When a cook drops a kitchen hand spray of about 0.65 kg or knocks it against plates, this part should touch first. It goes round the spray's plastic head, and from the head's front rim the wall is 41 mm across for 13 mm back, where it begins to taper inward, with a raised ring of 42.6 mm standing 2 to 3.2 mm behind the rim. Flush with the rim lies a metal spray plate 37 mm across, with its holes on a 24 mm circle and a screw head 3.1 mm high in the middle, which should not hit the crockery either. It must stay on without tools or glue, yet come off for cleaning, in water at 80 °C with detergent; 3,000 a year are needed.

EPDM rubber stands hot water and detergent and can be stretched on, so the bumper is a moulded ring in pale grey.

Its bore is 39.4 mm on a 41 mm wall, a stretch of 4%, and the head's raised ring presses into the rubber and keeps it from creeping off. A lip of 36 mm inside diameter folds over the rim; on the head the stretch opens it to about 37.6 mm, so it lies on the plastic rim alone and ends just short of the spray plate. It stops the ring from sliding back and stays well clear of the jets. The lip is no undercut: the bore is widest at its open back, so the ring slips straight off its core in the mould.

The lip stands 3.5 mm in front of the rim, so a flat plate meets rubber first. Over a screw head 3.1 mm high, only 0.4 mm of that counts, which is too little for a fall: with rubber of about 4 MPa, pressing the lip's 3 mm wide flat front in by 0.4 mm takes some 170 N and 0.03 J, which the 0.65 kg spray gains in falling 5 mm, and then the screw head strikes the crockery. The spray plate's designer is therefore asked for a countersunk M4 x 10 in its place, and for a 90° countersink 9.4 mm across in the plate. The screw's head is 2.7 mm deep, so it sinks flush into the 3 mm thick plate and leaves the full 3.5 mm of rubber in front of the metal. Pressed to half its height, the lip takes some 740 N and 0.64 J, a fall of 100 mm; a harder fall squeezes it further, but some rubber stays between a flat plate and the metal. The model below shows the bumper alone, and its shape suits the flush screw. Outside, the ring is 52 mm across, which gives 6.3 mm of rubber for side knocks. Its edges are rounded by 4 and 5 mm.

CAD program (CadQuery, mm):

```python
"""Bumper. Z runs forward along the head's axis; the head's front rim is at z = 33."""

import cadquery as cq

CONE_H, CONE_D, CONE_RIM, BUMPER_D, BUMPER_H = 20, 41, 33, 52, 16

end, inside = CONE_H + BUMPER_H + 0.5, CONE_D - 1.6
bumper = (
    cq.Workplane("XZ")
    .polyline([
        (inside / 2, CONE_H),
        (BUMPER_D / 2, CONE_H),
        (BUMPER_D / 2, end),
        (36 / 2, end),
        (36 / 2, CONE_RIM),
        (inside / 2, CONE_RIM),
    ])
    .close()
    .revolve(360, (0, 0, 0), (0, 1, 0))
)
bumper = bumper.faces("<Z").edges(cq.selectors.RadiusNthSelector(-1)).fillet(4)
bumper = bumper.faces(">Z").edges(cq.selectors.RadiusNthSelector(-1)).fillet(5)

result = bumper
```
